The back half of a robot's ball-shaped head closes over the works and holds the whole head together. All positions are from the ball's centre.

- The front half, of radius 78, meets it on the upright plane through the centre. A lip stands 2 mm past that plane, between radii of 75.6 and 76.65.
- The front half's bosses, 6 mm across for 2.9 x 13 screws, end 28 ahead at 22 out, 47 up, and 22 ahead at 49 out, 37 down. On the upper two lie tabs, 2 mm thick, of the crown that covers the top; the same screws hold them.
- The crown begins 59 up, on a plane that rises 4 degrees rearward.
- The head nods 25 degrees up and 8 down about a fixed neck 23.5 mm across, inside a socket of radius 79.5. Behind the head the socket's edge lies 46 down, and from there a ledge with a stop button on it rises 5 degrees rearward.
- A small ear stud is trapped in the seam on each side, 15 degrees above the centre. Its stem, 3 mm from front to back and 8 high, passes through the wall to a foot of 6 x 10.

1,500 a year. The head must open with one screwdriver.

Four screws from behind hold face, crown and back together, so opening the head takes one tool and one direction. The price is long screw wells. The upper pair runs from the back skin to 26 mm ahead of the seam, over 80 mm. Their bores start at 7.6 mm and widen towards the back, so the core pins draw and a screwdriver goes in freely.

On the robot a back in one piece does not come off: it meets the socket's edge after 1.9 mm, and the lip alone is 2 mm long. So it is split 45 mm below the centre, into two mouldings 0.2 mm apart. The part below has two 2.9 x 13 screws of its own into the front half, 32 mm out and 53 mm down, and stays in the socket; the part above keeps the four wells, and draws off over the ledge with the face nodded 8 degrees down. That lifts its lower edge 10 mm clear of the socket's, enough to pass the stop button too. The split falls 0.6 degrees rearward, so that the upper part slides off the lower without rubbing, and both leave their moulds. It costs a second cavity and two more screws. The program cuts both from one shell and gives the upper one as its result; the lower one is a piece of its own, named lower.

The front half's designer is asked for two more bosses, 6 mm across, at the lower part's screws; they end 22 mm ahead of the seam.

The upper wells end flat, because they press the crown's tabs onto the front bosses. The other four end in nests 1.2 mm deep that slip over their bosses and centre both parts.

It is white ABS, 2.5 mm thick, drawn rearward. At the seam the wall is recessed to a radius of 76.8, 2.2 deep, which leaves 0.15 mm round the lip. The neck's slot lies wholly in the lower part and runs 48 mm back: with the face raised 25 degrees, the neck, whose half width spans 8.7 degrees at the skin, reaches 78 x sin (25 + 8.7) = 43 mm. Notches in the seam trap the ear studs, so they need no screws.

CAD program (build123d, mm):

```python
"""Head rear, in two mouldings: the lower one stays in the socket when the upper one is drawn off."""

import functools
import math
from build123d import *

X = Vector(1, 0, 0)
Y = Vector(0, 1, 0)
SIDES = (1, -1)  # left, right
FRONT, REAR = -1, 1
WALL = 2.5
RIB_DRAFT = 0.6
WINDOW_LEAN = 3.2  # of the edges along which core and cavity slide onto each other
BOSS_D = 6.0
CLEAR_D = 3.2
WELL_D, WELL_WALL, WELL_FLOOR, NEST = 7.0, 1.6, 2.5, 1.2  # screw wells, in whose ends the bosses nest
NEST_D = BOSS_D + 0.2
LIP = 2
HEAD_R = 78
CROWN_Z = 59
CROWN_TILT = 4
EAR_RISE = 15
NECK_SLOT = (13.5, -29, 48)  # half width at its ends, front and back of the slot under the head
HEAD_SCREWS = [(hand * x, z, meet) for x, z, meet in ((22, 47, -28), (49, -37, -22), (32, -53, -22)) for hand in SIDES]  # the last pair holds the lower moulding
SPLIT_Z, SPLIT_GAP = -45, 0.2  # between the two mouldings, just above the socket's edge
CROWN_TAB = 2


def tan(degrees):
    return math.tan(math.radians(degrees))


def peg(at, way, d, length, draft=0.0):
    """A round post or hole, d across where it starts, that widens along its way by the draft."""
    plane = Plane(origin=at, z_dir=way)
    if not draft:
        return Solid.make_cylinder(d / 2, length, plane)
    return Solid.make_cone(d / 2, d / 2 + length * tan(draft), length, plane)


def slab(at, way, across, size, length, draft=0.0):
    """The same with a rectangular section; its first size lies across."""
    (w, h), grow = size, length * tan(draft)
    plane = Plane(origin=at, x_dir=across, z_dir=Vector(across).cross(Vector(way)))
    plane = Plane(origin=plane.from_local_coords((-w / 2, 0, -h / 2)), x_dir=plane.x_dir, z_dir=plane.z_dir)
    return Solid.make_wedge(w, length, h, -grow, -grow, w + grow, h + grow, plane)


def beyond(plane, reach=900):
    """All that lies on the side to which the plane points."""
    return slab(plane.origin, plane.z_dir, plane.x_dir, (2 * reach, 2 * reach), reach)


def parting(side):
    """The seam between a front and a rear shell, pointing into that shell."""
    return Plane(origin=(0, 0, 0), x_dir=X, z_dir=Y * side)


CROWN_RIM = Plane(origin=(0, 0, CROWN_Z), x_dir=X, z_dir=(0, -tan(CROWN_TILT), 1))


def ball(radius):
    """A ball whose poles lie at the neck and under the crown, and whose seam lies at the back."""
    return Solid.make_sphere(radius, Plane(origin=(0, 0, 0), x_dir=(0.3, 1, 0), z_dir=(0, -0.09, 1)))


@functools.cache
def head_form(side, inset):
    with BuildPart() as head:
        add(ball(HEAD_R - inset))
        if side == FRONT:
            tip, bridge = Vector(0, -69.5, -17), Vector(0, -70, 16)
            with BuildPart() as nose:
                with BuildSketch(Plane(origin=tip, x_dir=bridge - tip, z_dir=-X)):
                    with BuildLine():
                        end = CenterArc((0, 0), 9.5 - inset, 83, 97)
                        Polyline(end @ 1, ((bridge - tip).length, 0), ((bridge - tip).length, 5.5 - inset), end @ 0)
                    make_face()
                revolve(axis=Axis(tip, bridge - tip))
            add(nose.part)
    return head.part


def hollowed(outer, room, seam, inside=()):
    """An outer form less its room, ending at the seam. The bosses and ribs inside stop at the wall, and may stand past the seam."""
    back = Plane(origin=seam.origin, x_dir=seam.x_dir, z_dir=-seam.z_dir)
    air = room.fuse(beyond(back, 1200))
    return outer.fuse(beyond(back.offset(0.3), 1000)).cut(air.cut(*inside) if inside else air)


def well(at, way, d=WELL_D, nest=NEST):
    """The tube of a screw well. at is the face that meets the boss, way the way in which the screw points."""
    return peg(Vector(at) + way * nest, -way, d + 2 * WELL_WALL, 120, RIB_DRAFT)


def well_bore(at, way, d=WELL_D, more=0.0):
    return peg(Vector(at) - way * (WELL_FLOOR - more), -way, d + 2 * more, 160, RIB_DRAFT)


def well_holes(at, way, d=WELL_D, clear=CLEAR_D, nest=NEST, nest_d=NEST_D):
    holes = [well_bore(at, way, d), peg(Vector(at) + way / 2, -way, clear, WELL_FLOOR + 1)]
    return holes + [peg(at, way, nest_d, nest + 1)] if nest else holes


HEAD_JOINTS = [Vector(x, meet, z) for x, z, meet in HEAD_SCREWS]
CROWN_JOINTS = HEAD_JOINTS[:2]


def head_wells():
    """Where each well ends, and how deep its boss nests; the upper two bear on the crown's tabs."""
    return [(at + Y * CROWN_TAB, 0) if at in CROWN_JOINTS else (at, NEST) for at in HEAD_JOINTS]


def ear_plane(hand):
    way = Vector(hand, 0, tan(EAR_RISE)).normalized()
    return Plane(origin=way * HEAD_R, x_dir=Y, z_dir=way)


def head_notches(side):
    """The slot in which the neck stands, whose ends stop a forced nod, and the notches for the ears."""
    half, front, back = NECK_SLOT
    seam = half + back * tan(WINDOW_LEAN)
    with BuildPart() as slot:
        with BuildSketch(Plane.XY.offset(-HEAD_R - 4)):
            Polygon((-seam, 0), (-half, front), (half, front), (seam, 0), (half, back), (-half, back), align=None)
        extrude(amount=28)
        split(bisect_by=Plane(origin=(0, 0, -HEAD_R - 3), z_dir=(0, -side * tan(WINDOW_LEAN), 1)))
    return [slot.part] + [slab(p.origin + p.z_dir - Y * side * 2, -p.z_dir, Y, (7.2, 8.2), 5) for p in map(ear_plane, SIDES)]


def split_gap():
    """The gap between the two mouldings. It falls rearward, so that the upper one draws off the lower."""
    return slab((0, 0, SPLIT_Z), Vector(0, tan(RIB_DRAFT), 1), X, (3 * HEAD_R, 3 * HEAD_R), SPLIT_GAP)


room = head_form(REAR, WALL).fuse(peg((0, -1, 0), Y, 2 * HEAD_R - WALL + 0.1, LIP + 1.2))
with BuildPart() as rear:
    add(hollowed(head_form(REAR, 0), room, parting(REAR), [well(at, -Y, WELL_D + 0.6, nest) for at, nest in head_wells()]))
    split(bisect_by=CROWN_RIM, keep=Keep.BOTTOM)
    add([hole for at, nest in head_wells() for hole in well_holes(at, -Y, WELL_D + 0.6, nest=nest)] + head_notches(REAR) + [split_gap()], mode=Mode.SUBTRACT)

lower, upper = rear.part.solids().sort_by(Axis.Z)  # two pieces, each moulded by itself
result = upper
```
